- Catches spills under six receivers and keeps them off the load cells below. One 250 ml receiver may empty into it.
- Datum: middle of the row, top of the cells' rail. Stations at x = ±69, ±207 and ±345 mm.
- The rail is 46 mm wide; the cells on it reach z = 15.7.
- A 25 mm pan stem rises through at each station, inside a separate collar 38 mm outside, 35 inside and 7 high. The pan's underside is at z = 29.
- Well skirts, 100 mm across, end at z = 23.
- Deck drains drip at x = ±138 and ±276, y = 35.
- M4 threads in the rail: midway between stations, y = +13, -13, +13, -13, +13 from left to right.
- A 10 mm drain elbow, welded into the floor, reaches back to y = 60 and leads to a rear port at x = 138.
- It must pass an 846 x 122 mm opening.
- Water and dilute reagents. 100 a year.

A shallow trough fits the slot between cells and pans. It is folded from 1 mm 304 stainless, with its corners welded tight and the metal passivated.

At 810 x 116 mm, or 118 mm over the elbow's end, it passes the opening with 18 mm to spare at each end and 2 mm at each side, and still reaches under every well and deck drain. The walls are 15 mm high.

Six 35 mm holes match the bores of the collars, which are welded on, and leave 5 mm round each stem. Up to the collars' 7 mm the trough holds about 0.6 litre, more than twice a full receiver.

Five 8.2 mm holes take 8 mm tubes, welded in. The fixing screws pass down these tubes, so their holes do not leak.

The 10.2 mm drain hole is at x = 138, y = 30. There the elbow drops 2 mm clear of the rail's side. A 10 mm hole would leave the 10 mm elbow no play; the extra 0.2 mm is the same as in the tubes' holes. The floor is flat, so a last film of water has to be wiped out.

The part in CadQuery (millimetres):

```python
"""Gutter. The underside of its floor is at z = 0, which lies 18 above the top of the cells' rail."""

import cadquery as cq

PITCH = 138
STATIONS = [PITCH * (k - 2.5) for k in range(6)]
WELL_Y = 172
GUTTER_L = 810
GUTTER_W = 116
GUTTER_H = 15
GUTTER_T = 1
COLLAR_D = 38
COLLAR_WALL = 1.5
GUTTER_POSTS = [(x + PITCH / 2, WELL_Y + 13 * (-1) ** k) for k, x in enumerate(STATIONS[:-1])]
POST_D = 8
DRAIN_D = 10
GUTTER_DRAIN = (PITCH, WELL_Y + 30)


def fold(plane, width, height, t, length):
    """A folded strip, centred on the plane: a floor with two flanges up, the inside radius is t."""
    x = width / 2
    return (
        cq.Workplane(plane)
        .moveTo(-x, height)
        .lineTo(-x, 2 * t)
        .tangentArcPoint((2 * t, -2 * t))
        .lineTo(x - 2 * t, 0)
        .tangentArcPoint((2 * t, 2 * t))
        .lineTo(x, height)
        .lineTo(x - t, height)
        .lineTo(x - t, 2 * t)
        .tangentArcPoint((-t, -t))
        .lineTo(-x + 2 * t, t)
        .tangentArcPoint((-t, t))
        .lineTo(-x + t, height)
        .close()
        .extrude(length / 2, both=True)
    )


def pierce(points, d):
    """Cutters for holes through the floor."""
    return cq.Workplane("XY").pushPoints(points).circle(d / 2).extrude(3.1, both=True)


def tray(length, depth, height, t):
    """A sheet with its underside at z = 0 and four flanges folded up; the long ones lap the ends at the corners."""
    flanges = cq.Workplane("XY", origin=(0, 0, 2.5 * t))
    rise = height - 2.5 * t
    sides = flanges.pushPoints([(0, -(depth - t) / 2), (0, (depth - t) / 2)]).box(
        length, t, rise, centered=(True, True, False)
    )
    ends = flanges.pushPoints([(-(length - t) / 2, 0), ((length - t) / 2, 0)]).box(
        t, depth - 2 * (t + 0.2), rise, centered=(True, True, False)
    )
    return (
        fold("YZ", depth, height, t, length - 4 * t)
        .union(fold("XZ", length, height, t, depth - 4 * t))
        .union(sides)
        .union(ends)
    )


# A drained trough under the six wells and over the load cells; it is screwed down from above through five tubes that are welded in tight
# Its four corners are welded tight; these seams are not drawn
gutter = (
    tray(GUTTER_L, GUTTER_W, GUTTER_H, GUTTER_T)
    .cut(pierce([(x, 0) for x in STATIONS], COLLAR_D - 2 * COLLAR_WALL))
    .cut(pierce([(GUTTER_DRAIN[0], GUTTER_DRAIN[1] - WELL_Y)], DRAIN_D + 0.2))
    .cut(pierce([(x, y - WELL_Y) for x, y in GUTTER_POSTS], POST_D + 0.2))
)

result = gutter
```
